Design the see-through jug of a hand-cranked food processor. One hand holds it while the other cranks the lid. Heights are from the table, radii from the jug's axis.

- Lid: rests on the rim at 92 mm; its skirt, radius 78.5, reaches down to 84. It hooks under four lugs at 45° to the handle line, each 14° wide, inner radius 76.4, from 86.7 to 89.1. Its ledges need free room under them.
- Tools: turn on a central post that enters an 11.3 mm bore at height 9, narrowing 1° a side to a closed end at 50. They sweep a radius of 66 mm low down and 69 at 81.

Food must not just circle with the tool. Hold 1.1 litres and pour with the lid on. Overall length: 240 mm at most. A jam puts 5.3 N m on the lugs. Hand wash at 60 °C. Moulds: outside slides, no lifters. 100,000 a year.

The user has to see the food, so I mould the jug in clear SAN, with a 2.2 mm wall that leans about 2° for release. Two slides form the handle. It is 18 mm wide with a 3 mm web, since a solid bar would sink.

The lugs point inward and no lifter can free them. I mould them as pads standing on the step below the rim, then mill out the room under each with a disc cutter, from 83.5 to 86.7 mm. The cut stops at a radius of 78.55 mm, so the wall stays whole.

The post is 11 mm at its root, tapers 1° a side and has a rounded tip. It is hollow from below, which keeps its wall near that of the floor. Seven upright ribs, 1.8 mm proud, slow the food and stay about 4 mm clear of the tools. The spout's lip is at about 82 mm, under the lid's skirt, so liquid leaves with the lid on.

The model, in CadQuery:

```python
"""Jug."""

import cadquery as cq
from math import atan2, cos, degrees, radians, sin, sqrt, tan

WALL = 2.2
DRAFT = 0.6
FOOT_R, BASE_Z, BASE_R, BASE_ROUND = 66, 5, 74, 9
BODY_R, STEP_Z, COLLAR_R, RIM_Z = 77, 81, 81, 92
JUG_RIB_R, JUG_RIBS = 1.8, 8
SPOUT_X, SPOUT_LIP = 64, (103, 82)
SPOUT = [(9, 72, 11, 8), (17, 81.5, 15, 7.5), (27, 86.5, 16.5, 7), (44, 88.5, 17, 7), (62, 90, 17.5, 6.5), (74, 93.5, 18.5, 5),
         (82, 102, 19.5, 3.5), (94, 118, 20, 2.5)]  # height, tip, half width, radius at the tip
HANDLE_W, HANDLE_FLANGE, HANDLE_WEB = 18, 2.8, 3
HANDLE_FLARE = [(-85, HANDLE_W / 2, 25), (-64, 20)]  # from above: the flanges widen into the wall
HANDLE = [(-66, 89), (-101, 87.5, 12), (-108.5, 58, 140), (-112, 8.5, 17), (-66, 8.5)]
HANDLE_EYE = [(-60, 79.5), (-97, 79.5, 7), (-93.5, 52, 50), (-99, 17, 8), (-60, 17)]
LUGS, LUG_AT, LUG_ARC, LUG_R, LUG_Z, LUG_H = 4, 45, 14, 76.4, 86.7, 2.4
LUG_SLOT_R, LUG_SLOT_Z = 78.55, 83.5  # the shop's moulds have no lifters, so the room under each lug is milled
POST_D, POST_Z = 11, 50
GATE_X, GATE_D, GATE_H, SPRUE_D = -10, 5, 1, 3  # a pad under the base, from which the sprue is drilled off


def polar(r, angle):
    return r * cos(radians(angle)), r * sin(radians(angle))


def lean(height, angle=DRAFT):
    return height * tan(radians(angle))


def outline(plane, *corners):
    """A closed wire through corners (x, y), or (x, y, radius) where they are rounded."""
    path = []  # per corner: its point, or the start, middle and end of its arc
    for before, (x, y, *r), after in zip(corners[-1:] + corners[:-1], corners, corners[1:] + corners[:1]):
        corner = cq.Vector(x, y)
        if not r:
            path.append([(x, y)])
            continue
        back = (cq.Vector(*before[:2]) - corner).normalized()
        ahead = (cq.Vector(*after[:2]) - corner).normalized()
        half = back.getAngle(ahead) / 2
        middle = corner + (back + ahead).normalized() * (r[0] / sin(half) - r[0])
        ends = [corner + way * (r[0] / tan(half)) for way in (back, ahead)]
        path.append([p.toTuple()[:2] for p in (ends[0], middle, ends[1])])
    wire = cq.Workplane(plane).moveTo(*path[-1][-1])
    for start, *arc in path:
        wire = wire.lineTo(*start)
        if arc:
            wire = wire.threePointArc(*arc)
    return wire.close()


def turn(*corners, arc=360):
    """Revolves corners (radius, height) about the piece's axis."""
    return outline("XZ", *corners).revolve(arc, (0, 0, 0), (0, 1, 0))


def peg(d, root, tip, draft=DRAFT, x=0):
    """A round boss or hole of diameter d at the height root, drafted toward the height tip."""
    height = abs(tip - root)
    return cq.Solid.makeCone(d / 2, d / 2 - lean(height, draft), height,
                             cq.Vector(x, 0, root), cq.Vector(0, 0, 1 if tip > root else -1))


def jug_body(inset):
    """Bowl and spout, so far inside the jug's skin."""
    bowl = turn((0, BASE_Z + inset), (BASE_R - inset, BASE_Z + inset, BASE_ROUND - inset), (BODY_R - inset, STEP_Z + inset),
                (COLLAR_R - 0.2 - inset, STEP_Z + 0.2 + inset, 1 - inset / 4), (COLLAR_R + 0.1 - inset, RIM_Z + 4), (0, RIM_Z + 4))
    sections = []
    for (z, tip, half, radius), below, above in zip(SPOUT, SPOUT[:1] + SPOUT, SPOUT[1:] + SPOUT[-1:]):
        across, up = polar(inset, degrees(atan2(above[1] - below[1], above[0] - below[0])))
        reach, half = (tip - across - SPOUT_X) * 4 / 3, half - 1.1 * inset
        nose = sqrt(8 / 3 * reach * (radius - 0.7 * across)) - half  # round low down, pointed at the lip
        section = (
            cq.Workplane("XY", origin=(0, 0, z + up))
            .bezier([(SPOUT_X, -half), (SPOUT_X + reach, -nose), (SPOUT_X + reach, nose), (SPOUT_X, half)])
            .close()
        )
        sections.append(section.val())
    return bowl.union(cq.Workplane(obj=cq.Solid.makeLoft(sections)))


def above_rim():
    """The rim is level, and falls toward the spout's lip."""
    x, z = SPOUT_LIP
    face = outline("XZ", (-150, RIM_Z), (COLLAR_R + 3, RIM_Z, 10), (x + 2, z - 1), (150, z - 1), (150, 150), (-150, 150))
    return face.extrude(120, both=True)


def jug_handle():
    plan, root = [(-120, HANDLE_W / 2), *HANDLE_FLARE], HANDLE_FLARE[-1][1]
    wall_x = HANDLE[0][0]
    loop = [*HANDLE, *[(min(x, wall_x), z, *r) for x, z, *r in HANDLE_EYE[::-1]]]  # the eye is open toward the wall
    handle = (
        outline("XZ", *loop)
        .extrude(root, taper=1)
        .mirror("XZ", union=True)
        .intersect(outline("XY", *plan, *[(x, -y, *r) for x, y, *r in plan[::-1]]).extrude(RIM_Z))
    )
    handle = (
        handle.edges()
        .filter(lambda e: min(abs(v.Y) for v in e.Vertices()) > HANDLE_W / 2 - 0.1 and e.Center().x < wall_x - 1)
        .fillet(0.8)
    )
    channel = (
        outline("XZ", *loop)
        .offset2D(-HANDLE_FLANGE)
        .extrude(root - HANDLE_WEB / 2, taper=1)
        .translate((0, root, 0))
    )
    return handle.cut(channel).cut(channel.mirror("XZ"))


def make_jug():
    floor = BASE_Z + WALL
    axis = (0, 0, 0), (0, 0, 1)

    # moulded as a pad on the step, so that the wall stays closed
    lug = (
        turn((LUG_R - 0.05, STEP_Z + 1), (COLLAR_R, STEP_Z + 1), (COLLAR_R, LUG_Z + LUG_H), (LUG_R + 0.05, LUG_Z + LUG_H), arc=LUG_ARC)
        .rotate(*axis, -LUG_ARC / 2)
        .edges(">Z and %LINE")
        .fillet(1.5)
        .cut(turn((0, LUG_SLOT_Z), (LUG_SLOT_R, LUG_SLOT_Z), (LUG_SLOT_R, LUG_Z), (0, LUG_Z)))
    )

    rib = (
        cq.Workplane("XY", origin=(BASE_R - WALL, 0, BASE_Z))
        .circle(JUG_RIB_R)
        .workplane(offset=STEP_Z + WALL + 1 - BASE_Z)
        .center(BODY_R - BASE_R, 0)
        .circle(JUG_RIB_R)
        .loft()
        .intersect(cq.Workplane("XY").box(200, 200, 2 * (STEP_Z + WALL)))
    )

    room = jug_body(WALL)
    for i in range(1, JUG_RIBS):
        room = room.cut(rib.rotate(*axis, i * 360 / JUG_RIBS))
    room = room.cut(
        turn((0, BASE_Z), (POST_D / 2 + lean(WALL, 1), BASE_Z), (POST_D / 2 - lean(POST_Z - floor, 1), POST_Z, 3), (0, POST_Z))
    )
    for i in range(LUGS):
        room = room.cut(lug.rotate(*axis, LUG_AT + i * 360 / LUGS))

    jug = (
        jug_body(0)
        .union(jug_handle())
        .union(turn((FOOT_R - WALL + 0.2, 0), (FOOT_R, 0), (FOOT_R + 0.1, BASE_Z + 1), (FOOT_R - WALL, BASE_Z + 1)))
        .cut(room)
        .cut(above_rim())
        .union(cq.Workplane(obj=peg(GATE_D, BASE_Z, BASE_Z - GATE_H, x=GATE_X)))
        .cut(cq.Workplane(obj=peg(SPRUE_D + 0.3, BASE_Z - GATE_H, BASE_Z - 0.1, 59, x=GATE_X)))
        .cut(cq.Workplane(obj=peg(POST_D - 2 * WALL + 0.2, BASE_Z, POST_Z - WALL, 1)))
    )
    # the inside corner round the post's root
    return (
        jug.edges("%CIRCLE")
        .filter(lambda e: abs(e.Center().z - floor) < 0.01 and e.radius() < POST_D)
        .fillet(1.5)
    )


result = make_jug()
```
